A heater on a slowly turning disc takes 4.2 A at 24 V through two slip rings. Design the outer one. It lies on the underside of a circuit board that turns with the disc, on a copper ring it can be joined to; the board reaches from radius 25 to 67 mm.

Two sprung silver-graphite brushes press up on it at radius 53, 120° apart, with tips 3 mm in diameter. They stand 4.3 mm high when properly compressed, and their base is 4.8 mm below the board. The inner ring ends at radius 44. Speed is 12 rpm at most, in short moves, for years, in warm air with traces of solvent vapour. 400 a year.

Copper foil on the board would wear through under the brushes, so they get a separate ring of brass sheet, soldered to the board and plated with 15 µm of silver to keep the contact resistance low.

The heights settle the thickness: 4.8 less 4.3 leaves 0.5 mm. The ring is 4 mm wide, from radius 51 to 55, which gives a 3 mm brush tip 0.5 mm at each side for run-out. To the inner ring 7 mm of bare board remains, ample for 24 V even with brush dust on it.

Current is no problem. From a brush to the far side it has two paths of 2 mm² and 166 mm each, about 2.6 mΩ together, which drops 11 mV at 4.2 A. A flat ring comes straight off the laser; a stamping die wouldn't pay at 400 a year.

The model, in CadQuery:

```python
"""Outer track."""

import cadquery as cq

TRACK_R = (42, 53)
TRACK_W, TRACK_T = 4, 0.5  # silvered rings, soldered to the slip ring board, take the brushes' wear


def ring(inner, outer, z0, z1):
    return (
        cq.Workplane("XY")
        .workplane(offset=z0)
        .circle(outer / 2)
        .circle(inner / 2)
        .extrude(z1 - z0)
    )


r = TRACK_R[1]

result = ring(2 * r - TRACK_W, 2 * r + TRACK_W, 0, TRACK_T)
```
